A robot's neck cable, 4 mm thick, keeps a loose S-bend in a channel that is open downward. A caster hood turns right below. Something must floor the channel so that the slack can't sag onto the hood.

Datum: the M4 tapped hole of the cable's clip in the channel's roof; x forward, z up, in mm.
- The channel's middle lies 4.5 to the right of the hole. It is 14.5 wide from x -48 to x -4, then widens to 52 at x 19.
- The clip's strap, 2 thick, lies against the roof pad at z 0.
- The hood's top turns at z -6, and the clip's screw head needs 2.2 of the height.
- Load: the cable's own weight and springiness.
- Wet from below.
- 1,000 needed yearly.

There are only 6 mm between pad and hood, and the strap and the screw head use 4.2 of them. That leaves room for a thin sheet. Stainless steel of 1 mm is stiff enough for a cable's weight and needs no coating in the wet. A laser cuts it without a tool, and tumbling breaks the edges that the cable could rub on.

The clip's own screw holds it, through a 4.5 mm hole. One screw can't stop a plate from turning, so the channel does: the guard is 13.2 mm wide in the 14.5 mm part and meets a wall after a small swing.

The hole lies off the middle, and its edge would break out of a strip of that width. The front end therefore flares to 24 mm, where the channel widens too. In all the guard is 53.5 mm long and floors the narrow part almost to its rear end.

The model, in FreeCAD:

```python
"""Cable guard. Floors the fork's channel, so that the cable's slack can't sag onto the hood; the channel's walls keep it from turning.
x and y are the robot's, y to the left: the hole for the clip's screw, the brief's datum, is at x -328, y 4.5. The underside is drawn at z 0, and lies at z -3 from the datum."""

import math
import FreeCAD as App
import Part
from FreeCAD import Vector

m4_clear = 4.5
fork_clip_at = (-328, -4.5, 118.5)
clip_reach = 9
guard_half, guard_t = [(-375.5, 6.6, 4), (-333, 6.6, 30), (-322, 12, 2)], 1


def outline(corners):
    """A closed wire of lines and arcs through corners (a, b, radius)."""
    points = [Vector(a, b, 0) for a, b, r in corners]
    stops = []
    for k, (p, (a, b, r)) in enumerate(zip(points, corners)):
        u, v = (p - points[k - 1]).normalize(), (points[(k + 1) % len(points)] - p).normalize()
        turn = u.getAngle(v)
        run = r * math.tan(turn / 2)
        middle = p + (v - u).normalize() * (r * (1 / math.cos(turn / 2) - 1))
        stops.append((p - u * run, middle, p + v * run))
    edges = []
    for a, b in zip(stops, stops[1:] + stops[:1]):
        edges.append(Part.Arc(*a).toShape())
        edges.append(Part.LineSegment(a[-1], b[0]).toShape())
    return Part.Wire(edges)


def both(half):
    return [*half, *((a, -b, r) for a, b, r in half[::-1])]


clip_pad = Vector(fork_clip_at[0], fork_clip_at[1] + clip_reach, 0)

guard = Part.Face(outline(both(guard_half))).extrude(Vector(0, 0, guard_t))
guard = guard.cut(Part.makeCylinder(m4_clear / 2, guard_t, clip_pad))

result = guard
Part.show(result)
```
